- The rod that joins an air cylinder's piston to a clamping head above, and guides that head.
- Datum: the floor of the piston's socket.
- Socket: 11.97 mm bore, 21 mm deep. An M6 screw comes up 10.6 mm past its floor. An O-ring 10 × 1 mm must seal the corner at the floor.
- Guide, from the piston up: a rubber seal, a dry polymer bush for a 12 mm h6 rod, then a wiper.
- Head: its underside is 155.5 mm above the datum, on a hardened washer. A 1/4-20 screw comes down 11 mm below that.
- Motion: 75 mm strokes at 30 mm/s.
- Load: 1,471 N of pull, with an estimated bending moment of up to 50 N·m while standing.
- Solvent vapour and drips.
- 300 a year.

Bending decides the steel. At the upper end, where the thread leaves a 6.35 mm hole, the section modulus is about 156 mm³. If all 50 N·m fell there, the stress would be 320 MPa, and the pull adds 18 MPa. Soft stainless bar could take a set, so I choose hardened shafting.

It is bought hard-chromed to h6, which gives the bush and seal a smooth surface that resists rust and needs no grinding here. The shop only cuts it to 155.5 mm and works the ends on a lathe.

The lower end has M6, 12 mm deep, and the upper end 1/4-20, 14 mm deep, so both screws clamp before they reach the bottom. The lower edge has a 1.4 mm chamfer, which presses the O-ring into the socket's corner. The upper edge has 0.6 mm, which keeps most of the end face bearing on the washer.

The model, in CadQuery:

```python
"""Post."""

from math import radians, tan
import cadquery as cq

BOTTOM = 28
CHASSIS_T = 2
FLOOR = BOTTOM + CHASSIS_T
UNDER_DECK = 156
HEAD_Z = 270.5
POST_D = 12
POST_SEAT = 21
POST_CHAMFERS = (1.4, 0.6)
STROKE = 75
CAP_T = 10
LOAD_T = 15
SPIGOT_H = 5
BARREL_L = UNDER_DECK - LOAD_T - FLOOR - CAP_T
PISTON_H = BARREL_L - 2 * SPIGOT_H - STROKE
PISTON_Z = FLOOR + CAP_T + SPIGOT_H + STROKE
POST_Z = PISTON_Z + PISTON_H - POST_SEAT
POST_L = HEAD_Z - POST_Z
POST_THREADS = (("M6", 12, 15), ("1/4-20", 14, 17))  # lower and upper end
THREADS = {"M3": (3, 0.5, 2.5, 3.4), "M4": (4, 0.7, 3.3, 4.5), "M5": (5, 0.8, 4.2, 5.5), "M6": (6, 1, 5, 6.6), "M8x1": (8, 1, 7, 9), "1/4-20": (6.35, 1.27, 5.1, 6.8), "G1/8": (9.728, 0.907, 8.8, 10)}


def turned(*profile):
    """A solid of revolution about z from (radius, z) corners."""
    return cq.Workplane("XZ").polyline(profile).close().revolve(360, (0, 0, 0), (0, 1, 0))


def tapped(size, thread, depth):
    """A blind tapped hole, from z = 0 down."""
    major, _, core, _ = THREADS[size]
    return turned((0, 0), (0, -depth - core / 2 / tan(radians(59))), (core / 2, -depth), (core / 2, -thread), (major / 2, -thread), (major / 2, 0))


lower, upper = POST_THREADS

result = (
    cq.Workplane("XY")
    .circle(POST_D / 2)
    .extrude(POST_L)
    .faces("<Z").edges().chamfer(POST_CHAMFERS[0])
    .faces(">Z").edges().chamfer(POST_CHAMFERS[1])
    .cut(tapped(*lower).rotate((0, 0, 0), (1, 0, 0), 180))
    .cut(tapped(*upper).translate((0, 0, POST_L)))
)
```
